- One side of a turning frame. It carries the free end of a tilting antenna box. 400 a year.
- Datum: x from the frame's upright axis, forward; z from the frame's underside.
- Tilt pivot: 6.25 mm shank at x 44, z 119. A servo horn must also fit there: 2.2 mm screws 8.5 mm fore and aft, 7 mm above and below.
- Antenna: its plane swings 15.5 mm from the pivot, from upright in front to flat on top.
- Deck tabs, 3 mm thick: z 0 to 3 at x −26 and 24.5, 12.7 long; z 23.5 to 26.5 at x −26 (12.7) and 28 (6.4).
- Corner braces: 3 mm tabs in the edges at x ±44, z 14.5 (6.4 long) and 41.5 (5 long).
- Battery holder: 3 mm hooks, 12.7 tall, at x 5.5 ± 24, resting at z 6 and 30.5.
- The user needs a mark for the box's back face, 15.5 mm behind the pivot, at 45° elevation.
- Pivot load: 7 N.

Everything this plate meets lies in one plane, so it is a flat laser-cut profile in 3 mm plywood.

The body is 88 mm long and 97.5 mm high, and an arm runs up and forward to the pivot. Its tip has a radius of 13 mm, which leaves 2.5 mm to the antenna's plane at every elevation.

The pivot hole is reamed to 6.4 mm, 0.15 mm over the shank. Four 1.5 mm pilots round it take the horn's screws.

Deck and brace slots have 0.2 mm of play for glue. The hook slots are 3.5 mm wide, because the holder comes off by hand, and 14 and 15.5 mm high so the hooks pass. Between them and the deck slots only 3 to 3.9 mm of wood remain; the glued deck tabs fill those slots.

The 45° mark is a line engraved 0.3 mm deep. A window of 32 × 50.6 mm opens the middle.

The model, in CadQuery:

```python
"""Idle side plate, lying on its inner face: x runs forward from the frame's upright axis, y is the brief's z, and the engraved face is the outer one."""

from math import acos, atan2, cos, dist, radians, sin
import cadquery as cq

T = 3
PLAY = 0.2  # of a tab in its slot
SLOT = T + PLAY
TAB, SHORT_TAB = 12.7, 6.4
HOLE, BIG_HOLE, HOLE_PITCH = 6.4, 12.7, 25.4
PILOT = 1.5  # for screws of 2.2
SIDE_L, SIDE_H = 88, 97.5
TILT_X, TILT_Z, TIP_R = 44, 119, 13
ARM_ROOT_X = 5.5  # where the arm's back edge leaves the top edge
ARM_HOLE_X, ARM_HOLE_Z = 32, 63.5
WINDOW_L, WINDOW_Z = 32, (6.4, 57)
MARK_ANGLE, MARK_L, MARK_W, MARK_DEPTH = 45, 8, 0.2, 0.3  # the pod's back face with the servo centred
DECK_GAP = 20.5
UPPER_Z = T + DECK_GAP
UPPER_TABS = ((-26, TAB), (28, SHORT_TAB))  # x, length
LOWER_TABS = ((-26, TAB), (24.5, TAB))
GUSSET_H = 44
GUSSET_TABS = ((14.5, SHORT_TAB), (41.5, 5))  # height, length
CARRIER_X = 5.5
WEB_PITCH = 48
HOOK_SLOTS = ((6, 14), (30.5, 15.5))  # sill, height
HOOK_GAP = T + 0.5  # the hooks' throats and their slots: the carrier comes off by hand
POD_D = 31
HORN_HOLES = ((8.5, 0), (0, 7), (-8.5, 0), (0, -7))


def polar(radius, angle):
    return radius * cos(angle), radius * sin(angle)


def on_tip(point, side):
    """Where a straight edge from the point runs into the arm's round tip."""
    angle = atan2(point[1] - TILT_Z, point[0] - TILT_X) + side * acos(TIP_R / dist(point, (TILT_X, TILT_Z)))
    return cq.Vector(TILT_X, TILT_Z) + cq.Vector(*polar(TIP_R, angle))


def mark_ends():
    """The zero mark runs in from the arm's back edge, along the pod's back face."""
    normal = cq.Vector(*polar(1, radians(MARK_ANGLE)))
    root = cq.Vector(ARM_ROOT_X, SIDE_H)
    edge = on_tip((ARM_ROOT_X, SIDE_H), -1) - root
    start = root + edge * ((-POD_D / 2 - (root - cq.Vector(TILT_X, TILT_Z)).dot(normal)) / edge.dot(normal))
    return start, start + cq.Vector(normal.y, -normal.x) * MARK_L


def side_plate():
    half = SIDE_L / 2
    knee, root = (half, GUSSET_H + PLAY / 2), (ARM_ROOT_X, SIDE_H)
    plate = (
        cq.Workplane("XY")
        .polyline([on_tip(root, -1), root, (-half, SIDE_H), (-half, 0), (half, 0), knee, on_tip(knee, 1)])
        .threePointArc((TILT_X, TILT_Z + TIP_R), on_tip(root, -1))
        .close()
        .extrude(T)
    )
    plate = (
        plate.pushPoints([(CARRIER_X, sum(WINDOW_Z) / 2)])
        .rect(WINDOW_L, WINDOW_Z[1] - WINDOW_Z[0])
        .cutBlind(T)
    )
    for sill, height in HOOK_SLOTS:
        z = sill + height / 2
        plate = (
            plate.pushPoints([(CARRIER_X - WEB_PITCH / 2, z), (CARRIER_X + WEB_PITCH / 2, z)])
            .rect(HOOK_GAP, height)
            .cutBlind(T)
        )
    for x, length in UPPER_TABS:
        plate = plate.pushPoints([(x, UPPER_Z + T / 2)]).rect(length + PLAY, SLOT).cutBlind(T)
    for x, length in LOWER_TABS:
        plate = plate.pushPoints([(x, 0)]).rect(length + PLAY, 2 * T).cutBlind(T)
    for z, length in GUSSET_TABS:
        plate = plate.pushPoints([(-half, z), (half, z)]).rect(2 * T, length + PLAY).cutBlind(T)

    corner_x, corner_z = HOLE - half, SIDE_H - HOLE
    return (
        plate.pushPoints(
            [
                (corner_x, corner_z),
                (corner_x + HOLE_PITCH, corner_z),
                (corner_x, corner_z - HOLE_PITCH),
                (TILT_X, TILT_Z),
            ]
        )
        .circle(HOLE / 2)
        .cutBlind(T)
        .pushPoints([(ARM_HOLE_X, ARM_HOLE_Z), (ARM_HOLE_X, ARM_HOLE_Z + HOLE_PITCH)])
        .circle(BIG_HOLE / 2)
        .cutBlind(T)
        .pushPoints([(TILT_X + x, TILT_Z + z) for x, z in HORN_HOLES])
        .circle(PILOT / 2)
        .cutBlind(T)
    )


start, end = mark_ends()
middle = (start + end) * 0.5
mark = (
    cq.Workplane("XY", origin=(middle.x, middle.y, T))
    .slot2D(MARK_L + MARK_W, MARK_W, MARK_ANGLE - 90)
    .extrude(-MARK_DEPTH)
)

result = side_plate().cut(mark)
```
